A crane lifts a 550 kg switchgear cabinet by four M12 eye bolts, one over each corner post. Each eye needs a threaded seat.

- The post below is an angle, 50 x 50 x 4 mm, with its heel at the cabinet's corner. The seat goes on its top end.
- The eye's axis is 22 mm from both outer faces. Its collar is 30 mm across, and its thread 20 mm long.
- The space inside the angle is free below the seat.
- The roof sheet leaves 55 x 55 mm open at each corner.
- Slings are never quite equal, so two eyes may carry everything: 2,700 N each.
- The same part should suit all four corners.
- The yearly need is 1,600.

A 4 mm post end has no room for an M12 thread, so a plate closes it. It is 50 x 50 mm, the size of the post, laser-cut from 12 mm steel, tapped, and powder coated with the frame once welded on.

The thickness equals the thread's diameter and gives almost seven turns. The eye's shank comes out 8 mm below, into the free space inside the angle.

The hole's centre is 18 mm from the inner faces of the post's legs, so the pull bends the plate. Even if one leg took it all, that is 2,700 x 18 / (50 x 12²/6) = 41 MPa.

That is for an upright pull. Slings that lean in to a single hook pull the eyes sideways too: at 45 degrees an M12 eye bolt to DIN 580 may carry 240 kg, and two eyes would get 275 kg each. So the cabinet must hang from a lifting frame that keeps the slings upright, where each eye may carry 340 kg.

With the hole 22 mm from both outer edges, the collar rests fully on the plate. The pad is also symmetrical about its diagonal, so one part, turned, fits every corner.

The part in CadQuery (millimetres):

```python
"""Lifting pad."""

import cadquery as cq

ANGLE = 50
LIFT_PAD, EYE_IN = 12, 22

result = (
    cq.Workplane("XY")
    .box(ANGLE, ANGLE, LIFT_PAD, centered=False)
    .edges("|Z")
    .fillet(2)
    .cut(cq.Workplane("XY").center(EYE_IN, EYE_IN).circle(12 / 2).extrude(LIFT_PAD))
)
```
